Two servo drives and a row of switching devices ride in the front of a mobile robot, and one part carries them as a unit that is built on the bench.

Datum: the robot's centre line, at the rear pair of rubber mounts; x is forward.

- Four rubber mounts, 15 mm high with M4 threads, stand at x = 0 and 76, y = ±124.
- Each drive weighs 0.38 kg and sheds heat through its foot. M4 screws hold them at x = -27, y = ±9 and ±119; their bodies span x = -45 to -9.
- A 35 mm mounting rail lies across at x = 68, with M4 screws at y = ±90. With its devices it weighs 1.3 kg and spans x = 28 to 108.
- All screws go in from above, with no access below.
- Walls stand at x = -62 and 126, and posts at y = ±137.5. The caps welded on the posts, higher than the devices, reach in to y = ±133.5, and the unit is lowered between them.
- 200 a year.

With no access from below, the threads must belong to the plate. Clinch nuts give them in thin sheet: six, in 5.4 mm holes. The four rubber mounts get plain 4.5 mm holes.

I take 3 mm 5052 aluminium, laser-cut and left flat. It spreads the drives' heat, and it is stiff enough: 20 N in the middle of the 248 mm span bends it by about 0.25 mm. The nuts and screw ends stand up to 4 mm below it, well within the 15 mm of the mounts.

The plate is 162 x 262 mm with 6 mm corners. It covers the drives and the rail's devices with 4 to 5 mm to spare at each end, and stands 6.5 mm clear of the posts on either side. The posts' caps, 267 mm apart, set its width: on its way down it has 2.5 mm at each cap. At 266 mm it would still clear the posts, but would have only 0.5 mm at each cap, and a welded frame can be out by more than that. The drives overhang the rear mounts, but the heavier rail balances them, so the load's centre lies between the two pairs.

The part in FreeCAD (millimetres):

```python
"""Electronics plate. The origin is the middle of its underside, 32 mm ahead of the rear mounts.

The x values below count from the robot's middle, 222 mm behind those mounts.
"""

import FreeCAD as App
import Part
from FreeCAD import Vector

BOTH = (-1, 1)  # right and left, or rear and front
CLEAR = {3: 3.4, 4: 4.5, 5: 5.5, 6: 6.6, 8: 9}  # clearance holes, ISO 273 medium
CLINCH = {3: 4.2, 4: 5.4, 5: 6.4, 6: 8.7}
PANEL_L, PANEL_W, PANEL_T, PANEL_X = 162, 262, 3, 254  # the width passes between the posts' caps, 267 apart
DAMPER_X = (222, 298)
DAMPER_Y = 124
DRIVE_X = 195
DRIVE_Y = 64
DRIVE_HOLES = 110
DIN_X = 290
DIN_SCREW_Y = 90
DAMPER_PLACES = [(x, sy * DAMPER_Y) for x in DAMPER_X for sy in BOTH]
DRIVE_SCREWS = [(DRIVE_X, sy * DRIVE_Y + end * DRIVE_HOLES / 2) for sy in BOTH for end in BOTH]
DIN_SCREWS = [(DIN_X, sy * DIN_SCREW_Y) for sy in BOTH]

plate = Part.makeBox(PANEL_L, PANEL_W, PANEL_T, Vector(-PANEL_L / 2, -PANEL_W / 2, 0))
plate = plate.makeFillet(6, [e for e in plate.Edges if e.BoundBox.ZLength > PANEL_T / 2])

holes = []
for points, d in ((DAMPER_PLACES, CLEAR[4]), (DRIVE_SCREWS + DIN_SCREWS, CLINCH[4])):
    for x, y in points:
        holes.append(Part.makeCylinder(d / 2, PANEL_T + 2, Vector(x - PANEL_X, y, -1)))
plate = plate.cut(holes)

result = plate
Part.show(result)
```
